An undriven wheel on a rail-running hoist needs an axle that turns with it in two 6205 bearings (25 × 52 × 15 mm, inner ring 33.6 mm outside), whose near faces lie 66 mm either side of the wheel's middle. The hub is 70 mm long, with a 35 H7 bore and a keyway for a 10 × 8 × 50 mm key; it already hangs between the carriage walls when the axle is pushed through from one side, and a loose 31 mm sleeve then fills the space between hub and far bearing. The wheel carries 1.9 kN at 47 rpm in acid mist, the closed housings leave 85 mm each way from its middle, and we need 40 axles a year.

The axle must enter from one side, so its largest diameter sits near the trailing end and everything ahead of it is smaller. I turn it from C45, 162 mm long.

- A 42 mm collar, 8 mm long, stops the hub. Behind it a 31 mm shoulder meets only the bearing's inner ring.
- The wheel seat is 34.93 mm, which leaves 0.07 mm to slide through the bore. It is 69 mm long, 1 mm short of the hub, so the sleeve bears on the hub and not on the axle's step.
- The far journal is 47 mm long, for sleeve and bearing.
- The journals are 25.015 mm, a light press in the inner rings.

The weakest place is the step down to 25 mm: 0.96 kN × 39.5 mm = 38 N m, or 25 MPa before any notch effect. A 50 mm keyseat is milled in the middle of the wheel seat. Zinc plating slows rust in the mist, with the seats masked to hold their size.

CAD program (FreeCAD, mm):

```python
"""Idler axle, along Z from its trailing end at z = 0; the wheel's middle is at z = 81."""

import FreeCAD as App
import Part
from FreeCAD import Vector

EX = Vector(1, 0, 0)
EZ = Vector(0, 0, 1)
LEAD_IN = 0.6  # chamfer on turned edges
PRESS = 0.015
KEY = {35: dict(w=10, h=8, shaft=5)}  # DIN 6885
HUB_L = 70
WHEEL_BORE = 35
HUB_PLAY = 0.07
WHEEL_BEARING = dict(bore=25, w=15)
JOURNAL, BEARING_AT, KEY_L = WHEEL_BEARING["bore"], 66, 50  # from the wheel's middle to each bearing
AXLE_HALF = BEARING_AT + WHEEL_BEARING["w"]
IDLER_AXLE = [(JOURNAL + PRESS, WHEEL_BEARING["w"]), (31, 23), (42, 8), (WHEEL_BORE - HUB_PLAY, HUB_L - 1), (JOURNAL + PRESS, 47)]


def keyseat(d, z, length):
    """A round-ended seat on the +X side of a shaft along Z."""
    key = KEY[d]
    x = d / 2 - key["shaft"]
    r = key["w"] / 2
    low, high = z - length / 2 + r, z + length / 2 - r
    a, b = Vector(x, -r, low), Vector(x, -r, high)
    c, e = Vector(x, r, high), Vector(x, r, low)
    slot = Part.Wire([
        Part.LineSegment(a, b).toShape(),
        Part.Arc(b, Vector(x, 0, high + r), c).toShape(),
        Part.LineSegment(c, e).toShape(),
        Part.Arc(e, Vector(x, 0, low - r), a).toShape(),
    ])
    return Part.Face(slot).extrude(EX * key["h"])


def contour(steps):
    """The (radius, z) points of a stepped shaft, with a lead-in on every edge that stands out."""
    points, z = [], 0
    for k, (d, length) in enumerate(steps):
        first = k == 0 or d - steps[k - 1][0] > 3 * LEAD_IN
        last = k == len(steps) - 1 or d - steps[k + 1][0] > 3 * LEAD_IN
        points += [(d / 2 - LEAD_IN, z), (d / 2, z + LEAD_IN)] if first else [(d / 2, z)]
        z += length
        points += [(d / 2, z - LEAD_IN), (d / 2 - LEAD_IN, z)] if last else [(d / 2, z)]
    return points


def length_of(steps):
    return sum(length for _, length in steps)


def turned(outer):
    """A piece turned about Z from its outer steps."""
    points = [(0, 0), *contour(outer), (0, length_of(outer)), (0, 0)]
    profile = Part.Face(Part.makePolygon([Vector(r, 0, z) for r, z in points]))
    return profile.revolve(Vector(0, 0, 0), EZ, 360)


IDLER_SEATS = [(WHEEL_BORE, AXLE_HALF, KEY_L)]

piece = turned(IDLER_AXLE)
for seat in IDLER_SEATS:
    piece = piece.cut(keyseat(*seat))

result = piece.removeSplitter()
Part.show(result)
```
